Four push-buttons on a robot let people free its brakes by hand, one for each axis. The switches sit on a board behind a steel cover, in a row at 24 mm pitch, with their tops about 7 mm below the cover's outer face. The cover has a 17 mm hole over each. We need something that closes these holes against flour dust and wet wiping, lets a gloved finger work each switch, and does not let a passing sleeve or elbow press one, because an arm with its brake off can fall. 1,000 a year.

One rubber moulding covers all four holes, so there is a single joint to seal. It is an oblong pad of 128 × 38 mm and 6 mm high, glued to the cover by its flat back.

Each button is a stud in a round well. Its top lies 2 mm below the pad's surface, so an elbow rests on the rim while a fingertip reaches in. Around the stud the rubber thins to a 1.2 mm membrane, 4 mm wide, which gives way when pressed and springs back. Behind it a stem reaches 6.5 mm through the cover and stops just short of the switch, so a resting stud holds nothing down.

NBR is soft enough for the membrane. The part is pressed in a two-part mould that opens at the glued face, and sides drafted by 5° let it out. The upper rim is rounded to 2 mm.

The part in build123d (millimetres):

```python
"""Button guard."""

import math
from build123d import *

DRAFT = 1.5
BUTTON_PITCH = 24
BUTTON_D = 17
GUARD_SIZE = (128, 38)


def outline(plane, circles):
    """The outline that runs anticlockwise round circles (u, v, r); a negative r is a hollow."""
    pairs = list(zip(circles, circles[1:] + circles[:1]))
    normals = [math.atan2(b[1] - a[1], b[0] - a[0]) - math.acos((a[2] - b[2]) / math.dist(a[:2], b[:2])) for a, b in pairs]
    rim = lambda c, angle: (c[0] + c[2] * math.cos(angle), c[1] + c[2] * math.sin(angle))
    with BuildSketch(plane) as sketch:
        with BuildLine():
            for k, (here, following) in enumerate(pairs):
                start, end = normals[k - 1], normals[k]
                turn = (end - start) % math.tau if here[2] > 0 else -((start - end) % math.tau)
                ThreePointArc(rim(here, start), rim(here, start + turn / 2), rim(here, end))
                Line(rim(here, end), rim(following, end))
        make_face()
    return sketch.sketch


def oblong(u, v, wide, high, r):
    return [(u + i * (wide / 2 - r), v + j * (high / 2 - r), r) for i, j in ((-1, -1), (1, -1), (1, 1), (-1, 1))]


def slab(plane, circles, height, edge=0, draft_angle=DRAFT, back_edge=0):
    """A drafted pad on the plane (behind it, if height is negative), with its rims rounded."""
    way = plane.z_dir * math.copysign(1, height)
    with BuildPart() as pad:
        extrude(outline(plane, circles), abs(height), dir=way)
        if draft_angle:
            draft([f for f in pad.faces() if abs(f.normal_at().dot(way)) < 0.5], Plane(plane.origin, z_dir=way), draft_angle)
        for radius, end in ((edge, -1), (back_edge, 0)):
            if radius:
                fillet(pad.faces().sort_by(Axis((0, 0, 0), way))[end].edges(), radius)
    return pad.part


def turned(profile):
    """A solid of revolution about z, from corners (diameter, z)."""
    with BuildPart() as part:
        with BuildSketch(Plane.XZ):
            Polygon(*[(d / 2, z) for d, z in profile], align=None)
        revolve(axis=Axis.Z)
    return part.part


BUTTONS = [Pos((k - 1.5) * BUTTON_PITCH, 0) for k in range(4)]

with BuildPart() as guard:
    add(slab(Plane.XY, oblong(0, 0, *GUARD_SIZE, 17), 6, 2, 5))
    with Locations(*BUTTONS):
        add(turned([(0, 7), (0, 4), (8, 4), (9, 1.2), (BUTTON_D, 1.2), (BUTTON_D + 2, 7)]), mode=Mode.SUBTRACT)
        add(turned([(0, 0), (0, -6.5), (5, -6.5), (6, 0)]))

result = guard.part
```
